We need the right-hand side of the rear half of a pad-mounted switchgear cabinet, 300 a year, to stand outdoors in rain and public reach and resist prying. From its outer face (x inward), the mid-depth seam (y rearward) and the concrete pad (z up), it is welded to the front half's side at y 0, beside a roof channel that begins at x 34; to an inner wall at y 650; to an anchor plate at y 815 that needs weld lap from x 10 to 60; and, at the rear face, y 1015, to sill, header and door hinges at x 40, whose leaves reach 27 mm in. It sits on a 3 mm gasket, carries the roof at z 1140 and an M12 lifting lug at y 991, z 1078, which screws into a 60 x 50 x 15 mm pad welded inside and pulls up 2.4 kN 20 mm outside, at y 966, and opens to a handle pocket under a 265 x 155 mm cover centred at y 267.5, z 662.5, whose pawl hooks 8 mm behind an edge at z 598 and whose 3 x 44 mm hinge leaf enters at y 127, z 637.5.

The panel has to be skin and frame at once, so I fold it from one 3 mm sheet of S235, laser-cut, and let its flanges do the framing. A 60 mm base flange gives the anchor plate its full 50 mm of lap. A 25 mm flange on top carries the roof. At the seam the flange is 32 mm, which stays 2 mm short of the roof's channel.

At the rear, a 40 mm jamb turns in again to 31 mm depth, enough for hinge leaves that reach 27 mm. The lug's hole lies 24 mm from this fold, which, together with the pad behind the hole, stiffens the sheet against 2.4 kN x 20 mm = 48 N m.

The hand opening is 235 x 129 mm. The cover then laps it by 15 mm at each side and 13 mm above and below, and its lower edge is where the pawl hooks. A 3.2 x 44.2 mm slot lets the cover's hinge leaf through for welding. Reliefs 3 mm wide separate the top and base flanges from the upright folds. Left open, the two at the base are slots 3 mm wide and 7.5 mm high through the skin, where anyone can push a wire in toward live parts. So both are welded shut after folding and ground flush before the panel is painted.

The model, in OpenSCAD:

```openscad
// Rear right side. Its outer face is x = 0 and the inside of the cabinet lies toward -x; y runs rearward from the seam, z up from the pad.

$fn = 96;

DEPTH = 2030;
HEIGHT = 1143;
HY = DEPTH / 2;
SHEET = 3;  // 11 gauge
BEND = 3;   // its inside radius
MID = SHEET / 2;
ROUND = SHEET + BEND;
GASKET = 3;
PIN_PLAY = 0.2;
CLEARANCE_12 = 13.5;  // hole for a 12 mm bolt
EAVES = HEIGHT - SHEET;
JAMB = 40;
BASE_FLANGE = 60;
TOP_FLANGE = 25;
SEAM_FLANGE = 32;
LUG_Y = 24;
LUG_Z = 1078;
HINGE_GAP = 5;
DOOR_DEPTH = 28;
KNUCKLE_L = 50;
LEAF_W = 44;
COVER_Y = 267.5;
COVER_Z = 662.5;
HATCH_W = 235;
HATCH_H = 129;
COVER_HINGE_Y = 126;
eps = 0.01;

end = HY - MID;
low = GASKET + MID;
top = EAVES - MID;
flange_end = HY - 36;
hatch_r = 6;

// Extrudes a sketch along an axis. It is drawn in (y, z) for x, (x, z) for y and (x, y) for z.
module boss(along, start, end) {
    length = end - start;
    if (along == "x")
        translate([start, 0, 0]) rotate([90, 0, 90]) linear_extrude(length) children();
    else if (along == "y")
        translate([0, end, 0]) rotate([90, 0, 0]) linear_extrude(length) children();
    else
        translate([0, 0, start]) linear_extrude(length) children();
}

// Cuts through the side wall, from a sketch in (y, z).
module wall_cut() {
    boss("x", -SHEET - eps, eps) children();
}

module rect(width, height, centre, r = 0) {
    translate(centre)
        if (r > 0)
            offset(r = r) square([width - 2 * r, height - 2 * r], center = true);
        else
            square([width, height], center = true);
}

function unit(v) = v / norm(v);
function left(v) = [-v[1], v[0]];

// One face of a strip with square bends, at distance w to the left of its centre line.
function face(line, w, radius) =
    let (n = len(line) - 1, steps = ceil($fn / 4))
    concat(
        [line[0] + w * left(unit(line[1] - line[0]))],
        [for (i = [1 : n - 1])
            let (u = unit(line[i] - line[i - 1]),
                 v = unit(line[i + 1] - line[i]),
                 turn = u[0] * v[1] - u[1] * v[0],
                 centre = line[i] + radius * (v - u))
            for (k = [0 : steps])
                let (a = 90 * k / steps)
                centre + (radius - turn * w) * (u * sin(a) - v * cos(a))],
        [line[n] + w * left(unit(line[n] - line[n - 1]))]
    );

// The section of a folded strip about its centre line, with inside radius r.
module folded(line, t = SHEET, r = BEND) {
    one = face(line, t / 2, r + t / 2);
    other = face(line, -t / 2, r + t / 2);
    polygon(concat(one, [for (i = [len(other) - 1 : -1 : 0]) other[i]]));
}

difference() {
    union() {
        difference() {
            boss("z", GASKET, EAVES - SHEET)
                folded([[-SEAM_FLANGE, MID], [-MID, MID], [-MID, end], [MID - JAMB, end],
                        [MID - JAMB, HY - DOOR_DEPTH - SHEET]]);
            for (z = [GASKET, EAVES])  // bend reliefs
                wall_cut()
                    translate([ROUND, z - ROUND - MID])
                        square([flange_end + SHEET - ROUND, 2 * (ROUND + MID)]);
        }
        boss("y", ROUND + SHEET, flange_end)
            folded([[-BASE_FLANGE, low], [-MID, low], [-MID, top], [-TOP_FLANGE, top]]);
        for (y = [ROUND, flange_end])  // weld that shuts the base reliefs, ground flush
            boss("x", -SHEET, 0)
                translate([y, GASKET]) square([SHEET, ROUND + MID]);
    }
    wall_cut()
        translate([HY - LUG_Y, LUG_Z]) circle(d = CLEARANCE_12);
    wall_cut()
        rect(HATCH_W, HATCH_H, [COVER_Y, COVER_Z], r = hatch_r);
    wall_cut()
        rect(SHEET + PIN_PLAY, LEAF_W + PIN_PLAY,
             [COVER_HINGE_Y + HINGE_GAP / 2 - MID, COVER_Z - KNUCKLE_L / 2]);
}
```
